Two upright side plates carry a driven wheel that steers mats on a sewing machine. An arm joins them near the rear; their tops and front edges are still free to spread. Design the piece that ties them together at the top.

Datum: midway between the plates, above the wheel's axis; x right, y rear. Each plate is 12 mm thick, from x 18 to 30 on either side, and runs from y -32 to 56. Their tops are level and have M5 threads 11 mm deep at x ±24, y -18 and 42. A light sheet-metal belt guard hangs between the plates from this piece, on two M4 screws from below at x 0, y -12 and 4.

The wheel sits outside the right plate, at x 50, and is pressed down with 163 N. There is nothing close above. A valve on the left plate's outer face, from y -30 to 34, rises past the plate's top, so this piece must not pass x -30 there. Operators reach past here. 120 a year.

The wheel's offset tries to rack the frame with 163 x 0.05 = 8.2 N m. If this piece took all of it, its screws, 48 mm apart, would carry only 170 N. So squareness matters more than strength: flat faces that hold both plates upright.

I make it a flat plate of 6061, milled from a block, 60 x 88 mm, to match the outside of the two side plates. Its sides are flush with theirs, and upright corners of 3 mm radius are kind to hands and hoses. Sharp top edges could cut an arm that reaches past, so they have a 0.5 mm chamfer; no more, as only 1 mm of wall stands beside the counterbores, and this leaves 0.5 mm of it at the top. The plates' own square corners show 1.2 mm beyond the radii. I ask the plates' designer for a 0.5 mm chamfer on these too, along their upright and top edges.

It is 12 mm thick. The M5 heads sink 5.5 mm into counterbores and leave 6.5 mm under them; an M5 x 16 screw then enters the side plate by 9.5 mm, short of the thread's end. Two screws at the front and two at the rear keep the plates parallel along their whole depth. The two M4 threads for the belt guard go right through, so they can be tapped from either face.

The part in FreeCAD (millimetres):

```python
"""Guide cap. z is measured up from the wheel's axis; the side plates' tops are at 125."""

import FreeCAD as App
import Part
from FreeCAD import Vector

CLEAR = {3: 3.4, 4: 4.5, 5: 5.5, 6: 6.6, 8: 9, 10: 11}  # ISO 273 medium
COUNTERBORE = {3: 6.5, 4: 8, 5: 10, 6: 11, 8: 15}


def grid(us, vs):
    return [(u, v) for u in us for v in vs]


GUIDE_OUT = 30
GUIDE_TOP = 125
GUIDE_Y = (-32, 56)
GUIDE_CAP_SCREWS, BELT_GUARD_SCREWS = grid((-24, 24), (-18, 42)), [(0, -12), (0, 4)]


def holes(centres, d, start, end):
    return [Part.makeCylinder(d / 2, end - start, Vector(x, y, start)) for x, y in centres]


def counterbored(centres, d, face, back):
    return holes(centres, CLEAR[d], back, face) + holes(centres, COUNTERBORE[d], face - (d + 0.5), face)


z = (GUIDE_TOP, GUIDE_TOP + 12)
part = Part.makeBox(2 * GUIDE_OUT, GUIDE_Y[1] - GUIDE_Y[0], z[1] - z[0], Vector(-GUIDE_OUT, GUIDE_Y[0], z[0]))
part = part.makeFillet(3, [e for e in part.Edges if abs(e.CenterOfMass.z - (z[0] + z[1]) / 2) < 0.01])
top_edges = [e for e in part.Edges if abs(e.CenterOfMass.z - z[1]) < 0.01]
part = part.makeChamfer(0.5, top_edges)  # for hands; the counterbores leave only 1 of wall
for hole in counterbored(GUIDE_CAP_SCREWS, 5, z[1], z[0]) + holes(BELT_GUARD_SCREWS, 4, *z):
    part = part.cut(hole)

result = part.removeSplitter()
Part.show(result)
```
